- Fixes the USB-C supply socket under the rear edge of a tabletop parking lot; 10 a year.
- Datum: middle of the socket's mouth, flush with the base's edge; y runs inward, mm.
- Socket: a circuit board 20.4 wide, 14.2 long and 1.6 thick, starting at y = 1. Two holes 15.24 apart at y = 3.5, for 2 x 6 tapping screws with heads 1.7 high. On the side towards the base, the receptacle is 9 wide, 7.4 long and stands out 3.1.
- Two leads, up to 1.3 thick, leave inward from pads at y = 13.2, 5.1 apart, on the same side as the receptacle.
- The base is wood, 3 thick, with its underside 9 above the table. Its top must stay unmarked.
- Load: a plug pushed in and pulled out by hand, up to 20 N.

Height is the tight limit. Of the 9 mm, the circuit board and screw heads take 3.3, so the holder may be little more than 5 mm high. At 5 mm it leaves 0.7 mm above the table.

The receptacle faces the base, so the holder is a block, 22 x 20 mm, with a channel 10 mm wide down its middle. The channel is 3.8 mm deep over a 1.2 mm floor and clears the receptacle by 0.7 mm in depth and 0.5 mm on each side; the wires leave through its inner end. The rails on either side carry the circuit board. Their 1.6 mm pilots run right through, and the screws reach 4.4 mm into them.

Screws into a 3 mm base could mark its top, so the whole floor is a glue face: 20 N on about 440 mm2 is 0.05 MPa. The holder is printed in PLA on that face, which comes out flat, with the pilots upright and no support.

CAD program (build123d, mm):

```python
"""Socket holder. Two rails carry the supply socket's board; the USB-C receptacle and the wires lie between them.

Drawn as printed, upside down to its place under the base: the glue face is z = 0, and inward is -y.
The middle of the socket's mouth is at (0, 0, 3.5).
"""

from build123d import *

PILOT_D = 1.6
LEAD_IN = 0.4
BOARD_R = 1
INLET_SCREWS = (15.24, -3.5)
HOLDER_W, HOLDER_L, HOLDER_H, HOLDER_FLOOR, CHANNEL_W = 22, 20, 5, 1.2, 10


def row(ways, pitch, at=(0, 0)):
    """Points evenly spaced along x about a centre."""
    return [(at[0] + (k - (ways - 1) / 2) * pitch, at[1]) for k in range(ways)]


INLET_HOLES = row(2, INLET_SCREWS[0], (0, INLET_SCREWS[1]))

with BuildPart() as holder:
    with BuildSketch():
        RectangleRounded(HOLDER_W, HOLDER_L, BOARD_R, align=(Align.CENTER, Align.MAX))
    extrude(amount=HOLDER_H)
    with Locations((0, 0, HOLDER_FLOOR)):
        Box(CHANNEL_W, HOLDER_L, HOLDER_H, align=(Align.CENTER, Align.MAX, Align.MIN), mode=Mode.SUBTRACT)
    with Locations(*[(*at, HOLDER_H) for at in INLET_HOLES]):
        CounterSinkHole(PILOT_D / 2, PILOT_D / 2 + LEAD_IN, counter_sink_angle=90)

result = holder.part
```
